Oil and nitrogen share one 45 mm bore in a damper reservoir, and this piston keeps them apart. With its oil-side face as datum, positive toward the gas, the oil-side stop is at −8 mm and the gas-side cap at +85 mm. It moves about 22 mm toward the gas at full bump, at every wheel movement. Pressure runs from 12 to 45 bar, nearly equal on both sides.

Gas volume is precious: the total is about 120 cm³, and whatever the piston fills is lost. At assembly it is pushed into a full oil column and must let the trapped air out, then close tight from the gas side. The bleed screw is an M6 × 8 button head with a sealing washer 11 mm across and 1 mm thick. The bore is aluminium and must not be scored. 20,000 a year.

With nearly equal pressure on its two faces, the piston needs little strength. What it needs is a straight run, a tight seal and little bulk. I turn it from 6061-T6 bar as a cup, 20 mm long, open toward the gas. The hollow is 38 mm across and 13 mm deep and gives 14.7 cm³ back to the gas, about an eighth of the total.

The body is 44.6 mm across, 0.2 mm clear of the bore a side. A groove for an 8 mm wide PTFE band keeps metal off metal. The O-ring's groove, for 2.5 mm cord, lies in the solid crown near the oil.

The crown is 7 mm thick and tapped M6 through its centre. Air leaves there during filling. The 8 mm screw on its 1 mm washer then ends flush with the oil face.

The part in CadQuery (millimetres):

```python
"""Floating piston."""

import cadquery as cq

RES_BORE = 45
CORD_W = 3.15
CORD_DEEP = 2
EDGE = 0.5
BAND_W = 8
BAND_T = 1.5
FLOAT_L, FLOAT_PLAY, FLOAT_CUP_D, FLOAT_CROWN, FLOAT_RING_Z, FLOAT_BAND_Z = 20, 0.4, 38, 7, 3, 9
VENT_D = 6


def groove(d0, d1, z, width):
    return cq.Workplane("XY").workplane(offset=z).circle(d1 / 2).circle(d0 / 2).extrude(width)


d = RES_BORE - FLOAT_PLAY
piston = (
    cq.Workplane("XY")
    .circle(d / 2)
    .extrude(FLOAT_L)
    .edges("%CIRCLE")
    .chamfer(EDGE)
    .faces(">Z")
    .workplane()
    .hole(FLOAT_CUP_D, FLOAT_L - FLOAT_CROWN)
    .faces("<Z")
    .workplane()
    .hole(VENT_D)
    .cut(groove(RES_BORE - 2 * CORD_DEEP, d, FLOAT_RING_Z, CORD_W))
    .cut(groove(RES_BORE - 2 * BAND_T, d, FLOAT_BAND_Z, BAND_W))
)

result = piston
```
